- A stop that can be fixed at any height on an upright electrode post in a vacuum coater. One carries the clamp of a swinging source arm. At another a 4 mm² copper lead ends, which brings 30 A back into the post. The rest wait for later use.
- Datum: the post's axis. The post is stainless, 7.94 mm in diameter.
- The arm's clamp rests on the stop's top face and turns there.
- Load: about 3 N of weight, plus 50 N from a hand that presses down while setting the arm. A round M6 nut on the post's top end is turned down on the clamp by finger, with about 0.3 N·m; its thrust of 0.3 / (0.2 × 0.006) = 250 N also ends on the stop.
- The glass wall is 29.5 mm from the axis.
- It is moved by hand with a small key, and scrubbed clean of metal and carbon.
- High vacuum, 1e-6 mbar, with hot vapour. No trapped air, no coating that flakes.
- 500 a year.

Vacuum, heat and scrubbing point to bare 304 stainless, the same metal as the post. A ring with one radial screw is enough for a stop that has to resist some 300 N along the post. Tightened to 1 N·m, an M4 screw presses with 1 / (0.2 × 0.004) = 1250 N, and friction of 0.15 at its tip and at the wall opposite holds 2 × 0.15 × 1250 = 375 N. The margin is thin, so the nut above the clamp is never tightened with a tool.

The bore is 8.0 mm, so it slides on the 7.94 mm post without tilting much. An outside diameter of 17 mm gives a 4.5 mm wall, about six turns of M4 thread. It also leaves a flat shelf for the clamp, and stays well away from the glass.

The height is 15 mm, with the screw at the middle so that it pulls the ring evenly against the post. Its thread runs through into the bore, and traps no air. The lead has no fixing yet: it still needs a second thread, opposite the first. Chamfers of 1 mm take off the edges that would catch a cloth. All but the thread is turned from bar; the screw's hole is drilled and tapped in a jig.

The part in FreeCAD (millimetres):

```python
"""Post collar."""

import FreeCAD as App
import Part
from FreeCAD import Vector

X = Vector(1, 0, 0)
Z = Vector(0, 0, 1)
ELECTRODE_HOLE = 8
COLLAR_HEIGHT = 15


def turned(points):
    """Revolves a closed (r, z) profile about z."""
    corners = [Vector(r, 0, z) for r, z in points]
    profile = Part.Face(Part.makePolygon(corners + corners[:1]))
    return profile.revolve(Vector(0, 0, 0), Z, 360)


piece = turned([(ELECTRODE_HOLE / 2, 0), (7.5, 0), (8.5, 1), (8.5, COLLAR_HEIGHT - 1), (7.5, COLLAR_HEIGHT), (ELECTRODE_HOLE / 2, COLLAR_HEIGHT)])
piece = piece.cut(Part.makeCylinder(4 / 2, 9, Vector(0, 0, COLLAR_HEIGHT / 2), X))  # M4

result = piece
Part.show(result)
```
